Design the holder that joins a sampling needle to its liquid line and lets it give way when it lands on something. 100 a year. Organic solvents and dilute acids pass through at up to 6 bar.

Heights are from the top of the slide's nose, which is 9 mm thick with a vertical 6 mm reamed bore.

- Needle: 316 tube, 2.5 outside, pointing down.
- Line: 1.6 mm tube in a 1/4-28 flat-bottom fitting from above, thread 5 deep, ferrule seat at 6.6.
- The holder rests on the nose and can rise 8 mm. A spring of 8.9 outside and 7.1 inside pushes it down from under the nose, standing in a cup whose underside is at -28.5. A DIN 6799 clip for a 5 mm groove, 0.7 thick, carries the cup.
- An M3 screw in the nose at -4.5 ends 2.5 mm from the axis and must stop rotation without clamping.
- Upward load 60 N.

Everything here sits on one axis, so it is a turned part, in 316 like the needle it is brazed to.

The head is 10 mm across and 9 mm high. It rests on the nose and leaves 1.8 mm of wall round the port. The bore is 2.55 mm, right through, so the needle's end can sit level with the port's floor where the ferrule seals. That gives a brazed length of 33 mm.

The shank is 5.95 mm for an easy slide in the 6 mm bore. At -29.2 it has a groove 0.75 mm wide and 5 mm across for the clip. The ring left round the bore is 14.5 mm², so 60 N means 4 MPa.

Against rotation I mill one flat, 2.4 mm from the axis, which clears the screw's tip by 0.1 mm. It runs from -2.5 to -14.5, because the screw passes along it as the hub rises 8 mm. Above and below the flat the shank stays round.

CAD program (CadQuery, mm):

```python
"""Needle hub."""

import cadquery as cq

PORT = 6.35  # 1/4-28 flat-bottom liquid port
TAP_DRILL = {3: 2.5, 4: 3.3, 5: 4.2, 8: 6.8, PORT: 5.5}
PORT_THREAD = 5
PORT_DEPTH = 6.6
LEAD_IN = 0.5  # chamfer round the outside of both ends
NOSE_HEIGHT = 9
NEEDLE_D = 2.5
SPRING_FITTED = 18
CUP_FLOOR = 1.5
CLIP_GROOVE_D = 5
CLIP_GROOVE = 0.75
CLIP = 0.7
HUB_HEAD_D, HUB_HEAD, HUB_SHANK_D, HUB_SHANK, HUB_PLAY = 10, 9, 6, 31, 0.05
HUB_BORE, HUB_CLIP_Z = NEEDLE_D + 0.05, -NOSE_HEIGHT - SPRING_FITTED - CUP_FLOOR - CLIP
HUB_FLAT, HUB_FLAT_Z = 2.4, (-14.5, -2.5)  # slides past the thumb screw, which keeps the hub from turning

clip_groove = (
    cq.Workplane("XY", origin=(0, 0, HUB_CLIP_Z))
    .circle(HUB_SHANK_D / 2)
    .circle(CLIP_GROOVE_D / 2)
    .extrude(CLIP_GROOVE)
)

flat = cq.Workplane("XY", origin=(0, -HUB_SHANK_D, HUB_FLAT_Z[0])).box(
    HUB_SHANK_D, HUB_SHANK_D - HUB_FLAT, HUB_FLAT_Z[1] - HUB_FLAT_Z[0], centered=(True, False, False)
)

hub = (
    cq.Workplane("XY")
    .circle(HUB_HEAD_D / 2)
    .extrude(HUB_HEAD)
    .union(cq.Workplane("XY").circle((HUB_SHANK_D - HUB_PLAY) / 2).extrude(-HUB_SHANK))
    .cut(clip_groove)
    .cut(flat)
    .faces("<Z or >Z")
    .edges()
    .chamfer(LEAD_IN)
)

# 1/4-28 flat-bottom port, then the needle bore right through
hub = (
    hub.faces(">Z")
    .workplane(origin=(0, 0, HUB_HEAD))
    .cboreHole(TAP_DRILL[PORT], PORT, PORT_THREAD, depth=PORT_DEPTH)
    .faces(">Z")
    .workplane(origin=(0, 0, HUB_HEAD))
    .hole(HUB_BORE)
)

result = hub
```
